The lower end of a steam chamber is also its boiler: it holds the water and the immersion heater. Datum: centre of the inner floor.

- Welds to a cylinder of 391 mm bore and 2.5 mm wall.
- Holds at least 3 L below a loose round plate, 380 mm in diameter, which rests on the dish's own wall.
- The heater and probes rise up to 36 mm above the floor, under that plate.
- Centre: a 12 mm drain tube.
- (±20, −38) mm: M14 heater ends, sealed inside by flat rings of 20 mm diameter and outside by nuts.
- (30, 32) and (−40, 25) mm: welded bosses of 20 mm diameter.
- Pressure 2.8 bar gauge at up to 142 °C.

Quantity: 600 a year.

The sealing rings and nuts need a flat floor, while pressure favours a dome. I combine them: a flat of 60 mm radius, a crown of 240 mm radius, a 40 mm knuckle and an 8 mm straight edge for the weld. The farthest hole edge is about 57 mm from the centre, so every fitting sits on the flat.

Stainless 304 is spun over a chuck, which costs far less than deep-drawing dies at 600 a year. The holes are drilled afterwards, so spinning can't distort them.

The thickness is 5 mm. Without holes, the flat's edge stress is about 0.75 × 0.28 × (60 / 5)² = 30 MPa, which leaves margin for five openings.

A rim 5 mm thick would stand 2.5 mm proud of the cylinder's outside, too abrupt a step for a pressure weld. So the outside of the straight edge has a turned taper, from 5 mm down to 2.5 mm at the rim over a length of 7.5 mm, three times the step.

The 380 mm plate comes to rest on the knuckle, 44 mm above the floor. That is 8 mm over the tallest probe and leaves about 3.4 L below it.

The part in CadQuery (millimetres):

```python
"""Bottom dish."""

from math import asin, cos, sin
import cadquery as cq

BORE_R, WALL = 195.5, 2.5  # of the cylinder
DISHES, KNUCKLE_R, STRAIGHT = {"bottom": (60, 240, 5), "lid": (20, 320, 3)}, 40, 8  # radii of flat and crown, thickness
CROWN_ARC = {name: asin((BORE_R - flat - KNUCKLE_R) / (crown - KNUCKLE_R)) for name, (flat, crown, _) in DISHES.items()}
DISH_H = {name: crown - (crown - KNUCKLE_R) * cos(CROWN_ARC[name]) + STRAIGHT for name, (_, crown, _) in DISHES.items()}
BOSS_D = 20
SUMP_PORTS = {"level": (30, 32), "cut-out": (-40, 25)}
DRAIN_D = 12
HEATER_ENDS = [(-20, -38), (20, -38)]


def dish_line(name, out=0):
    """Ends of the flat, crown, knuckle and straight of a dish, so far outside its inner face."""
    (flat_r, crown_r, _), arc = DISHES[name], CROWN_ARC[name]
    flat = (flat_r, -out)
    crown = (flat_r + (crown_r + out) * sin(arc), crown_r - (crown_r + out) * cos(arc))
    knuckle = (BORE_R + out, DISH_H[name] - STRAIGHT)
    return flat, crown, knuckle, (BORE_R + out, DISH_H[name])


def make_dish(name):
    t = DISHES[name][2]
    flat, crown, knuckle, rim = dish_line(name)
    flat_out, crown_out, knuckle_out, rim_out = dish_line(name, t)
    return (
        cq.Workplane("XZ")
        .moveTo(0, 0)
        .lineTo(*flat)
        .tangentArcPoint(crown, relative=False)
        .tangentArcPoint(knuckle, relative=False)
        .lineTo(*rim)
        .lineTo(*rim_out)
        .lineTo(*knuckle_out)
        .tangentArcPoint(crown_out, relative=False)
        .tangentArcPoint(flat_out, relative=False)
        .lineTo(0, -t)
        .close()
        .revolve(360, (0, 0, 0), (0, 1, 0))
    )


def rim_taper():
    """What is turned off outside the rim: it thins to the cylinder's wall over three times the step."""
    r, high, step = BORE_R + WALL, DISH_H["bottom"], DISHES["bottom"][2] - WALL
    return (
        cq.Workplane("XZ")
        .moveTo(r - 1, high + 3)
        .lineTo(r + step + 1, high + 3)
        .lineTo(r + step + 1, high - 3 * (step + 1))
        .close()
        .revolve(360, (0, 0, 0), (0, 1, 0))
    )


def sump_holes():
    return [((0, 0), DRAIN_D + 0.2)] + [(spot, 14.5) for spot in HEATER_ENDS] + [(spot, BOSS_D + 0.2) for spot in SUMP_PORTS.values()]


dish = make_dish("bottom").cut(rim_taper())
for spot, d in sump_holes():
    dish = dish.cut(cq.Workplane("XY").moveTo(*spot).circle(d / 2).extrude(-10))

result = dish
```
